Lid of a cup in which ultrasonic discs turn disinfectant into fog. Datum: riser's axis, top of the cup's flange.

- Flange 195×137, R28, centred at x=−34, opening 162×104. M4 screws: (−94,±61.5),(−34,±61.5),(26,±61.5),(−124.5,±28),(56.5,±28).
- Sponge gasket between, 4 thick, to be closed to 2.6; it presses back at 50 kPa.
- Riser pipe Ø60, bore 50, its end 40.6 up. An O-ring, 2.5 cord in a Ø56.2 groove, lies 9 above the end.
- Fan, 60 square, blows down at (−82,0); bore 56, screws at ±25 reach 8 below its foot.
- Feed hose, 9.6 bore, at (35,−39); M12 cable gland at (35,39).
- Liquid surface 63.5 down; the air must sweep it.
- Fog-tight, dilute peroxide. 300 a year.

Socket, hose spigot, screw bosses and baffle all belong on this lid. Welding them together from sheet would mean many joints that fog can find, so even at 300 a year I mould it in one piece. PP withstands the peroxide.

The gasket, some 8,500 mm² at 50 kPa, pushes back with about 420 N. A 2.5 mm plate would bow between its screws, so an 8 mm rim runs round the edge. Pads 2.6 mm high at the ten screws stop the squeeze where it should be.

The riser's socket is Ø60.3 with slight draft and squeezes the O-ring about 17 percent. A ledge of 50 mm bore carries on the pipe's inside, and a cone leads the fog up to it.

Between fan and riser hangs a baffle 50 mm deep. It ends 16 mm above the liquid, and most of the air has to pass under it. The fan's pilot holes are blind, so no fog leaks along the screws. The gate sits on a tab outside the flange, clear of the gasket.

The model, in CadQuery:

```python
"""Hood. Its underside is z = 0, which lies 2.6 above the top of the cup's flange; x and y count from the riser's axis."""

import cadquery as cq

CLEAR = {3: 3.4, 4: 4.5, 5: 5.5, 6: 6.6}
PILOT = 2.8  # for 3.5 mm tapping screws
DRAFT = 1


def corners(x, y, about=(0, 0)):
    return [(about[0] + i * x, about[1] + j * y) for j in (-1, 1) for i in (-1, 1)]


def moved(places, by):
    return [(x + by[0], y + by[1]) for x, y in places]


FEED_AT = (35, -39)
GLAND_AT = (35, 39)
FAN_AT = (-82, 0)
BAFFLE_X = -47
SPIGOT_D = 10
SPIGOT_BORE = 6.5
SPIGOT_L = 22
BARB_L = 5
BEAD = 0.24
CUP = (162, 104, 131)
CUP_X = -34
CUP_ROUND = 11.5
CUP_WALL = 2.5
CUP_FLANGE = 16.5
CUP_SCREWS = moved([(x, y) for x in (-60, 0, 60) for y in (-61.5, 61.5)] + corners(90.5, 28), (CUP_X, 0))
GASKET_SET = 2.6
PAD_D = 8
HOOD_RIM = (2.2, 8)
GATE_TAB, GATE_AT = (8, 2), (CUP_X, CUP[1] / 2 + CUP_FLANGE)  # width, and how far it stands out of the hood's flange
HOOD_R = 42
HOOD_H = 38
BAFFLE_H = 50
SOCKET_D = 60.3
SOCKET_L = 22
RISER_BORE = 50
FAN_BORE = 56
FAN_HOLES = corners(25, 25)


def turned(points):
    """A closed section of (radius, z) points, revolved about z."""
    return cq.Workplane("XZ").polyline(points).close().revolve(360, (0, 0, 0), (0, 1, 0))


def block(size, radius, origin, depth, draft=0):
    """A round-cornered block that narrows upward from its origin."""
    plan = cq.Sketch().rect(*size).vertices().fillet(radius)
    return cq.Workplane("XY", origin=origin).placeSketch(plan).extrude(depth, taper=draft)


def spigot():
    """A beaded hose spigot that stands on z = 0 and points up."""
    r, tip = SPIGOT_D / 2, SPIGOT_L
    return turned([(0, 0), (r + 0.15, 0), (r, tip - BARB_L - 1), (r + BEAD, tip - BARB_L + 1), (r + BEAD, tip - 3), (r - 0.5, tip), (0, tip)])


size = [side + 2 * CUP_FLANGE for side in CUP[:2]]
flange_round = CUP_ROUND + CUP_FLANGE
hood = block(size, flange_round, (CUP_X, 0, 0), CUP_WALL)

# the rim keeps the flange flat between its screws
rim_at = (CUP_X, 0, CUP_WALL)
rim = block(size, flange_round, rim_at, HOOD_RIM[1], DRAFT).cut(
    block([side - 2 * HOOD_RIM[0] for side in size], flange_round - HOOD_RIM[0], rim_at, HOOD_RIM[1], -DRAFT)
)
hood = hood.union(rim)

# takes the gate, so that its stub stays clear of the gasket
hood = hood.union(block((GATE_TAB[0], 2 * GATE_TAB[1]), 1, (*GATE_AT, 0), CUP_WALL))

socket, top = SOCKET_D / 2, HOOD_H + SOCKET_L
hood = hood.union(turned([(0, CUP_WALL), (HOOD_R, CUP_WALL), (socket + 2.6, HOOD_H), (socket + 2.2, top), (0, top)]))
hood = hood.cut(
    turned([(0, 0), (HOOD_R - 2, 0), (socket + 0.6, HOOD_H - CUP_WALL), (RISER_BORE / 2, HOOD_H - CUP_WALL), (RISER_BORE / 2, HOOD_H),
            (socket - 0.05, HOOD_H), (socket + 0.15, top - 1), (socket + 0.7, top), (0, top)])
)

# turns the fan's air down onto the liquid
baffle = block((2.2, CUP[1] - 8), 1, (BAFFLE_X, 0, 0), BAFFLE_H, 0.5)
hood = hood.union(baffle.rotate((0, 0, 0), (1, 0, 0), 180))

# the pads limit the gasket's squeeze
hood = hood.union(cq.Workplane("XY").pushPoints(CUP_SCREWS).circle(PAD_D / 2).extrude(-GASKET_SET))

boss = turned([(0, -9), (3.3, -9), (3.5, 0), (0, 0)])
pilot = turned([(0, CUP_WALL), (PILOT / 2, CUP_WALL), (PILOT / 2 - 0.1, -7), (0, -7)])
for x, y in moved(FAN_HOLES, FAN_AT):
    hood = hood.union(boss.translate((x, y, 0))).cut(pilot.translate((x, y, 0)))

feed = (*FEED_AT, CUP_WALL)
feed_bore = turned([(0, -CUP_WALL), (SPIGOT_BORE / 2, -CUP_WALL), (SPIGOT_BORE / 2 - 0.25, SPIGOT_L), (0, SPIGOT_L)])
hood = hood.union(spigot().translate(feed)).cut(feed_bore.translate(feed))

result = (
    hood.copyWorkplane(cq.Workplane("XY", origin=(0, 0, CUP_WALL)))
    .pushPoints(CUP_SCREWS).hole(CLEAR[4])
    .pushPoints([FAN_AT]).hole(FAN_BORE)
    .pushPoints([GLAND_AT]).hole(2 * 6.1)
)
```
